Behind an opening of 182 x 78 mm in a robot's 1.5 mm steel side cover, this piece backs a loose hatch of 180 x 76 mm so that the hatch lies flush with the cover. Two M4 x 6 screws hold the hatch, 80 mm to each side of the opening's centre on its long axis, and are undone at every service. Through the open hatch a hand must turn a switch knob 54 mm across, centred behind it, or on the robot's other side change a fuse. 200 a year are needed.

A flush hatch needs a ledge behind the opening, and its screws need more thread than a 1.5 mm cover can give. A flat ring does both. It is laser cut from 4 mm DC01, so an M4 screw finds nearly six turns of thread and can be undone often.

Outside it measures 214 x 94, which laps behind the cover by 16 mm at the ends and 8 mm above and below. The ends have room for spot welds, two at each, which leave no bead on the visible face. A spot in 1.5 mm sheet wants a lap of about 15 mm, so the long edges get none. Inside it is open over 140 x 64, so the 54 mm knob is clear all round.

That leaves the hatch a ledge of 6 mm along its long edges and 20 mm at the ends, where the two threads lie 10 mm from the opening.

CAD program (FreeCAD, mm):

```python
"""Hatch frame."""

import FreeCAD as App
import Part
from FreeCAD import Vector

HATCH = (180, 76)
HATCH_SCREW = 80
HATCH_FRAME_T = 4


def rounded_box(length, width, height, radius):
    """A box centred on the Z axis, with its upright edges rounded."""
    box = Part.makeBox(length, width, height, Vector(-length / 2, -width / 2, 0))
    upright = [e for e in box.Edges if e.BoundBox.ZLength > height / 2]
    return box.makeFillet(radius, upright)


def drill(piece, z, spots, d, depth):
    """Holes that go from the height z down into the piece."""
    holes = [Part.makeCylinder(d / 2, depth, Vector(x, y, z), Vector(0, 0, -1)) for x, y in spots]
    return piece.cut(holes)


def opposite(spots):
    """The spots, and the same after half a turn."""
    return [(s * x, s * y) for s in (1, -1) for x, y in spots]


frame = rounded_box(HATCH[0] + 34, HATCH[1] + 18, HATCH_FRAME_T, 4)
frame = frame.cut(rounded_box(2 * HATCH_SCREW - 20, HATCH[1] - 12, HATCH_FRAME_T, 6))
frame = drill(frame, HATCH_FRAME_T, opposite([(HATCH_SCREW, 0)]), 4, HATCH_FRAME_T)

result = frame
Part.show(result)
```
